Two of these windings drive a mains synchronous motor that a stove switches on for seconds at a time; one is fed directly with 230 V at 50 Hz, the other through a capacitor. The steel round each coil should carry no more than about 0.19 mWb, and the design current is 40 mA. Each is wound on a nylon bobbin whose barrel is 38.4 mm across, with 11.1 mm between the cheeks at the barrel and 11.7 mm at their rims. A hood over the connections reaches in between the cheeks to 27 mm from the axis. Two 0.8 mm terminal pins point outward from 31.5 mm radius, 6.85 mm to one side of the bobbin's middle; they stand 1 mm and 5 mm to either side of its centre line. A 1 mm wide groove in that cheek leads from the barrel to the first pin; its floor is 6 mm from the bobbin's middle. Output is 120,000 windings a year.

Voltage and flux give the turns: 230/(4.44 x 50 x 0.00019) = 5,450, so 5,500 are wound by machine, in enamelled copper wire 0.106 mm thick. At 40 mA the wire carries 0.04/0.0088 = 4.5 A/mm², which suits short spells of running. The temperature is still to be tested.

The copper's section is 5,500 x 0.0088 = 48 mm². Round wire with enamel fills little more than half of its room, so the winding is built up to 53.6 mm across. That gives 11.1 x 7.6 = 84 mm², a fill of about 58%, and stays just inside the hood's edges.

Such thin wire breaks easily, so both ends are folded and twisted into 0.3 mm skeins before they are wrapped round the pins. The start has to cross the whole side of the winding, where the voltage to the outer layers is highest. It lies in the cheek's groove and is drawn 0.1 mm clear of the turns, but the groove alone doesn't hold them off it. The cheeks stand wider apart toward their rims, so at the outermost turns the groove is only 0.2 mm deep and the 0.3 mm skein stands 0.1 mm proud, where enamel alone would have to part them at 230 V. So before the coil is wound, the skein is covered with a strip of polyester insulating tape, 5 mm wide and 0.06 mm thick, from the barrel to 1 mm past the outermost turn. The strip reaches 2 mm beyond the groove on either side.

The part in build123d (millimetres):

```python
"""Coil. The room between the bobbin's cheeks that the winding fills, and its two skeined ends, wrapped round the pins."""

from build123d import *

PLAY = 0.1
BOBBIN_L = 13.5
BOBBIN_BORE = 36.4
BOBBIN_WALL = 1
COIL_D = 53.6
NOSE_FOOT = 24.5
NOSE_END = 31.5
GROOVE_FLOOR = 6
COIL_PIN_D = 0.8
TAIL_D = 0.3
WRAP_L = 1.2
TAPE_W = 5
TAPE_T = 0.06
TAPE_FROM = 21.7  # nearer the barrel the cheek leaves no room to draw the strip beside the winding
TAPE_END = COIL_D / 2 + 1
COIL_PINS = [(y, BOBBIN_L / 2 + 0.1) for y in (-1, 5)]  # the winding's start and finish, in the bobbin's Y and Z
UP = (Align.CENTER, Align.CENTER, Align.MIN)


def ring(bore, d, high):
    with BuildPart() as part:
        Cylinder(d / 2, high, align=UP)
        Hole(bore / 2)
    return part.part


# Its wrap of insulating tape isn't drawn
barrel, side = BOBBIN_BORE / 2 + BOBBIN_WALL, BOBBIN_L / 2 - BOBBIN_WALL - 0.2
with BuildPart() as coil:
    add(Pos(Z=-side) * ring(2 * barrel, COIL_D, 2 * side))
    with Locations((TAPE_FROM, COIL_PINS[0][0], side)):  # the strip of tape between the turns and the start skein
        Box(TAPE_END - TAPE_FROM, TAPE_W, TAPE_T, align=(Align.MIN, Align.CENTER, Align.MIN))
    for (y, z), start, level in zip(COIL_PINS, (barrel + 1, NOSE_FOOT), (GROOVE_FLOOR - 0.2, side + 0.05)):
        wrap = NOSE_END + WRAP_L / 2 + PLAY
        with BuildLine():
            FilletPolyline((start, y, side - 1), (start, y, level), (wrap, y, level), (wrap, y, z - COIL_PIN_D / 2 - PLAY), radius=TAIL_D)
        with BuildSketch(Plane((start, y, side - 1))):
            Circle(TAIL_D / 2)
        sweep()
        add(Pos(NOSE_END + PLAY, y, z) * Rot(Y=90) * ring(COIL_PIN_D, COIL_PIN_D + 2 * TAIL_D, WRAP_L))

result = coil.part
```
